One short shaft joins a gear wheel to the wave generator of a strain wave reducer. From the outer face of its first bearing, the stations are: bearing at 0 to 8 mm, gear wheel at 8 to 21 mm, second bearing at 29 to 37 mm, generator at 41 to 56.2 mm. Both bearings and the wheel have 12 mm bores and the generator 11 mm; wheel and generator are each driven by a 4 x 4 x 10 mm key, and the generator is to be clamped at its free end under a 15 mm washer. The motor can put 1.9 N m through it. It turns in vacuum near steel bearings, and two are made a year.

The stations almost draw the shaft. A 15 mm collar fills the 8 mm between wheel and second bearing and locates both. The rest is 12 mm, stepping to 10.98 mm for the generator.

That last step stops at 56 mm, 0.2 mm short of the generator's face, so the washer clamps the generator against the shoulder and not against the shaft's own end. An M4 thread in the end takes the screw. It comes within 1 mm of the key seat's floor, which is the thinnest place. The load there is small: 1.9 N m at 5.5 mm radius is 350 N, and the key's straight flank takes about 30 MPa. In torsion a full 11 mm section would see 7 MPa.

Stainless 303 turns cleanly and doesn't rust before launch. Both key seats are milled 2.5 mm deep on the same side.

The model, in FreeCAD:

```python
"""Input shaft, along Z. The first bearing's outer face, from which the stations count, lies at z = -162, and they rise with z."""

import FreeCAD as App
import Part
from FreeCAD import Vector

PITCH = {4: 0.7}
SPLINE_Z = -105.8
GENERATOR_L = 15.2
GENERATOR_BORE = 11
BALL_BORE = 12
BALL_W = 8
BALL_INNER = 15
GEAR_FLOOR_Z = -133
COVER_IN_Z = -154
GEAR_Z = -141
KEY_L, INPUT_KEY, INPUT_KEY_SEAT, INPUT_KEY_Z = 10, 4, 2.5, (-113.5, -147.5)  # DIN 6885
DOWN = Vector(0, 0, -1)
Y = Vector(0, 1, 0)
Z = Vector(0, 0, 1)


def drill(piece, at, along, d, depth):
    """A blind tapped hole, with its core drilled three pitches deeper."""
    thread = Part.makeCylinder(d / 2, depth, at, along)
    core = Part.makeCylinder((d - PITCH[d]) / 2, depth + 3 * PITCH[d], at, along)
    return piece.cut(thread).cut(core)


def profile(outside):
    """The closed half section (radius, z) of a turned piece. The list gives (diameter, z) or (diameter, z, chamfer) with z rising."""
    loop = [*outside, (0, outside[-1][1]), (0, outside[0][1])]
    points, out = [Vector(p[0] / 2, 0, p[1]) for p in loop], []
    for k, p in enumerate(points):
        if len(loop[k]) > 2:
            for q in (points[k - 1], points[(k + 1) % len(points)]):
                out.append(p + (q - p).normalize() * loop[k][2])
        else:
            out.append(p)
    return out


def turned(section):
    face = Part.Face(Part.makePolygon([*section, section[0]]))
    return face.revolve(Vector(0, 0, 0), Z, 360)


def key_seat(size, floor, z):
    r = size / 2
    low, high = z - KEY_L / 2, z + KEY_L / 2
    a, b = Vector(-r, floor, low + r), Vector(-r, floor, high - r)
    c, d = Vector(r, floor, high - r), Vector(r, floor, low + r)
    edges = [
        Part.LineSegment(a, b).toShape(),
        Part.Arc(b, Vector(0, floor, high), c).toShape(),
        Part.LineSegment(c, d).toShape(),
        Part.Arc(d, Vector(0, floor, low), a).toShape(),
    ]
    return Part.Face(Part.Wire(edges))


INPUT_BEARING_Z = (GEAR_FLOOR_Z, COVER_IN_Z - BALL_W)
INPUT_END_Z = SPLINE_Z - 0.2
INPUT_SHAFT = profile([(BALL_BORE, INPUT_BEARING_Z[1], 0.4), (BALL_BORE, GEAR_Z), (BALL_INNER, GEAR_Z), (BALL_INNER, GEAR_FLOOR_Z), (BALL_BORE, GEAR_FLOOR_Z), (BALL_BORE, SPLINE_Z - GENERATOR_L),
                       (GENERATOR_BORE - 0.02, SPLINE_Z - GENERATOR_L), (GENERATOR_BORE - 0.02, INPUT_END_Z, 0.4)])
INPUT_KEY_FLOORS = [d / 2 - INPUT_KEY_SEAT for d in (GENERATOR_BORE, BALL_BORE)]

shaft = drill(turned(INPUT_SHAFT), Vector(0, 0, INPUT_END_Z), DOWN, 4, 10)
for floor, z in zip(INPUT_KEY_FLOORS, INPUT_KEY_Z):
    shaft = shaft.cut(key_seat(INPUT_KEY, floor, z).extrude(Y * INPUT_KEY))

result = shaft
Part.show(result)
```
